An operator holds this grip all shift, often with oily gloves, and moves it up or down by 6 mm to command a hoist. The forces are under 10 N.

It covers an aluminium sleeve 32 mm across. The datum is the sleeve's lower end, and the sleeve reaches 110 mm up. A fixed neck with a 42 mm bore surrounds it from 71 to 90 mm up, and no gap may open there at either end of the travel. A sensor 28 mm from the axis and 78 mm up looks down for the hand, with 60 mm of range; the grip must stay out of its sight. A lock nut 28 mm across its corners starts 22 mm below the datum.

The hand must not slip down onto the hook. For service, once the hook is off, the grip has to come off downward without tools. Yearly need: 600.

Oily gloves decide the material: NBR, moulded in one piece. It has no fastening. The bore is 31 mm for a 32 mm sleeve, so it is stretched on, holds against the 10 N of use and can be pulled off by hand.

The hand's part swells from 38 to 41 mm in the middle. Above it 28 mm stay plain at 38 mm, to slide in the neck's 42 mm bore. The top lies 92 mm above the brief's datum, so with the grip fully down it still reaches 15 mm into the neck.

Below, the grip flares to a foot 75 mm across, which stops the hand and gives it something to push down against. To lift, the hand squeezes the swell: at a friction of 0.2 with oily gloves, 10 N takes a squeeze of 25 N, as palm and fingers both hold. At the sensor's distance from the axis the flare lies some 110 mm below it even with the grip raised, beyond its range. A narrow hand of 70 mm that rests on the flare ends 50 mm below the sensor with the grip fully down, and is still seen. The foot ends 16 mm below the sleeve, so with the grip fully down it just stays above the hook's lock nut, once that hangs 30 mm lower than in the brief, as asked below. Its hollow widens to 50 mm, which would clear the nut in any case.

A broad hand sets the grip's length: it takes some 95 mm, and about 100 mm in a glove. From the flare, which stands 5 mm out at 6 mm below the sleeve's end, to the neck there are 107 mm, and 101 mm with the grip raised. On a sleeve that ends at the brief's datum there would be 77 mm, and only 71 mm with the grip raised, so the hand would push against the fixed neck as it lifts. The grip is therefore drawn for a sleeve that reaches 30 mm below that datum. The sleeve's designer is asked to add these 30 mm below its lower bush, so that the springs inside stay as they are. The designer of the core, which runs through the sleeve and carries the hook, is asked to make it 30 mm longer, so that the hook with its lock nut hangs 30 mm lower.

The model, in CadQuery:

```python
"""Grip. It is stretched onto its sleeve, and pulls off downward for service. Its origin is at the foot's underside, 16 mm below the sleeve's lower end.
GRIP_TOP, GRIP_FOOT and TUBE_Z are heights from a level 132 mm above that end."""

import cadquery as cq

GRIP_TOP = -10
GRIP_FOOT = -148  # leaves a gloved hand 101 mm under the neck with the grip raised
GRIP_D = 41
FOOT_D = 75
GRIP_SHANK = 28
TUBE_D = 32
TUBE_Z = (-132, 8)
GRIP_STRETCH = 1

top, waist, hollow, bore = GRIP_TOP - GRIP_FOOT, GRIP_D / 2 - 1.5, TUBE_Z[0] - GRIP_FOOT, (TUBE_D - GRIP_STRETCH) / 2
grip = (
    cq.Workplane("XZ")
    .moveTo(waist, top)
    .lineTo(waist, top - GRIP_SHANK)
    .threePointArc((GRIP_D / 2, (top - GRIP_SHANK + 20) / 2), (waist, 20))
    .spline([(waist + 5, 10), (FOOT_D / 2 - 2, 4.5)], tangents=[(-0.04, -1), (1, -0.25)], includeCurrent=True)
    .threePointArc((FOOT_D / 2, 2), (FOOT_D / 2 - 1.5, 0))
    .lineTo(waist + 6, 0)
    .lineTo(TUBE_D / 2 + 0.5, 7)
    .lineTo(TUBE_D / 2, hollow - 2)
    .lineTo(bore, hollow + 2)
    .lineTo(bore, top)
    .close()
    .revolve(360, (0, 0, 0), (0, 1, 0))
)

result = grip
```
